Three light rollers guide a thin steel cover strip through the carriage of a clean-room axis, and each end of each roller turns on a pin. The pin goes in from outside through an aluminium cheek: a 5.5 mm recess ends 47 mm from the roller's middle, and an M4 thread runs from there to the cheek's inner face at 36.5 mm. The roller is 70 mm long, with a bearing of 3 mm bore and 3 mm width flush in its end, and it needs about 0.2 mm of end play on each side. The strip loads it with some 10 N at up to 3,500 rpm. Pins must come out again to change a roller. With six in an axis, 2,400 are used each year.

Screwing the pin into the cheek makes it removable and leaves nothing loose inside the body. I turn it from 303 stainless bar, which machines freely and does not rust, and thread and part it in the same chucking.

A 5 mm head, 1.2 mm high, sits on the floor of the recess and fixes the depth. From there the shoulder lies 11.8 mm in, or 35.2 mm from the roller's middle, which gives the 0.2 mm of play without shims. Beyond it a 2.99 mm journal, 3 mm long, slips 2.8 mm into the bearing. With 10 N at mid-bearing, the journal's root sees 17 N mm, about 6.5 MPa.

A relief 3 mm across and 1.5 mm long under the head lets the thread run out, so the head seats flat. A screwdriver slot 1 mm wide and 0.8 mm deep leaves the head small enough for the recess.

The part in FreeCAD (millimetres):

```python
"""Roller pin. Screwed into a cheek of the carriage up to its head, M4; its tip carries one bearing of a roller."""

import FreeCAD as App
import Part
from FreeCAD import Vector

SMALL_LEAD_IN = 0.3
RING_FIT = 0.01
ROLLER_L = 70
ROLLER_PIN_D, ROLLER_PIN_HEAD, ROLLER_PIN_SINK, ROLLER_PIN_Y = 4, (5, 1.2), 5.5, 47
ROLLER_PIN_SLOT, ROLLER_PIN_RELIEF = (1, 0.8), (3, 1.5)  # width and depth; diameter and length
ROLLER_PLAY = 0.2
ROLLER_BEARING = (3, 7, 3, 4.3)


def turned(profile):
    """A piece turned about z from its half section of (radius, z)."""
    points = [Vector(r, 0, z) for r, z in profile]
    face = Part.Face(Part.makePolygon(points + points[:1]))
    return face.revolve(Vector(0, 0, 0), Vector(0, 0, 1), 360)


def roller_pin_profile():
    """From its tip; z = 0 is the underside of the head."""
    journal, shank, head, e = (ROLLER_BEARING[0] - RING_FIT) / 2, ROLLER_PIN_D / 2, ROLLER_PIN_HEAD[0] / 2, SMALL_LEAD_IN
    shoulder = ROLLER_L / 2 + ROLLER_PLAY - ROLLER_PIN_Y
    tip = shoulder - ROLLER_BEARING[2]
    relief = ROLLER_PIN_RELIEF[0] / 2
    return [
        (0, tip), (journal - e, tip), (journal, tip + e), (journal, shoulder),
        (shank - e, shoulder), (shank, shoulder + e), (shank, -ROLLER_PIN_RELIEF[1]),
        (relief, -ROLLER_PIN_RELIEF[1]), (relief, 0),  # thread relief
        (head, 0), (head, ROLLER_PIN_HEAD[1]), (0, ROLLER_PIN_HEAD[1]),
    ]


pin = turned(roller_pin_profile())
slot_width, slot_depth = ROLLER_PIN_SLOT
slot = Part.makeBox(
    ROLLER_PIN_SINK, slot_width, slot_depth,
    Vector(-ROLLER_PIN_SINK / 2, -slot_width / 2, ROLLER_PIN_HEAD[1] - slot_depth),
)

result = pin.cut(slot)
Part.show(result)
```
